The robot's tool flange sits in the inner ring of a crossed roller bearing and must not pull out. This part keeps it there, and lies between the flange and the reducer that turns it. 500 a year.

Zero is the bearing's rear face, positive toward the reducer. The ring has a 30 mm bore and is 42 mm outside. The flange fills the bore to 0.02 mm short of zero, which a shim in front of the ring sets, and carries six M4 threads on a 17 mm circle, with a 10.98 mm stub in the middle that centres the reducer's cup. The cup's boss, 23 mm across, has six matching holes, for screws of class 12.9, and must sit at 3.5. Outside its boss the cup's thin floor flexes as it runs. The housing round it all has a 38 mm bore.

Peak torque is 23 N m, through the joint. It runs in grease.

Six screws already have to go through the cup into the flange, so the same screws can hold the bearing. I put a disc under the cup, wide enough to overlap the ring: 36 mm against the 30 mm bore, a 3 mm lip all round. It meets the ring first, and the screws draw it the last 0.02 mm down to the flange, so the ring is held without play. That leaves 1 mm to the housing's bore.

It is turned from C45, which is about three times as stiff as aluminium in so thin a lip. The disc is 2.5 mm thick. A 23 mm boss stands 1 mm higher and brings the cup to 3.5, so the cup bears only on its own boss and its flexing floor runs clear.

The bore is 11 mm, to pass the centring stub, and six 4.5 mm holes pass the screws. At the peak each screw position carries 23 / (6 x 0.0085) = 450 N, which friction between the clamped faces takes: an M4 of class 12.9 clamps with about 6 kN, and at a friction of 0.1 for greasy steel that holds 600 N.

The model, in FreeCAD:

```python
"""Flange plate."""

import math
import FreeCAD as App
import Part
from FreeCAD import Vector

CLEAR = {3: 3.4, 4: 4.5, 5: 5.5, 6: 6.6, 8: 9, 10: 11}
NOSE_Z = -86
TWIST_SEAT_Z = -54

# size 14
TWIST_WAVE_CUP = 18.5
TWIST_WAVE_BOSS = 23
TWIST_WAVE_BORE = 11
TWIST_WAVE_BOSS_PCD = 17
TWIST_WAVE_BOSS_SCREWS = 6
TWIST_WAVE_BOSS_M = 4
B_FLANGE = (30, 55, 10)


def toward(r, angle):
    return r * math.cos(math.radians(angle)), r * math.sin(math.radians(angle))


def circle(pcd, n, start=0):
    return [Vector(*toward(pcd / 2, start + 360 * k / n), 0) for k in range(n)]


TWIST_CUP_Z, FLANGE_BEARING_Z = TWIST_SEAT_Z - TWIST_WAVE_CUP, NOSE_Z + B_FLANGE[2]
FLANGE_PLATE_D, FLANGE_PLATE_T = 36, TWIST_CUP_Z - FLANGE_BEARING_Z
FLANGE_PLATE_CHAMFER = 0.3

plate = Part.makeCylinder(FLANGE_PLATE_D / 2, FLANGE_PLATE_T - 1)
boss = Part.makeCylinder(TWIST_WAVE_BOSS / 2, 1, Vector(0, 0, FLANGE_PLATE_T - 1))
bore = Part.makeCylinder(TWIST_WAVE_BORE / 2, FLANGE_PLATE_T + 2, Vector(0, 0, -1))
piece = plate.fuse(boss).cut(bore).removeSplitter()

# both rims of the plate and the lower rim of the bore
rims = [
    e for e in piece.Edges
    if isinstance(e.Curve, Part.Circle)
    and (abs(e.CenterOfMass.z) < 0.01 or abs(e.Curve.Radius - FLANGE_PLATE_D / 2) < 0.01)
]
piece = piece.makeChamfer(FLANGE_PLATE_CHAMFER, rims)

holes = [
    Part.makeCylinder(CLEAR[TWIST_WAVE_BOSS_M] / 2, FLANGE_PLATE_T + 2, p - Vector(0, 0, 1))
    for p in circle(TWIST_WAVE_BOSS_PCD, TWIST_WAVE_BOSS_SCREWS)
]
piece = piece.cut(holes)

result = piece
Part.show(result)
```
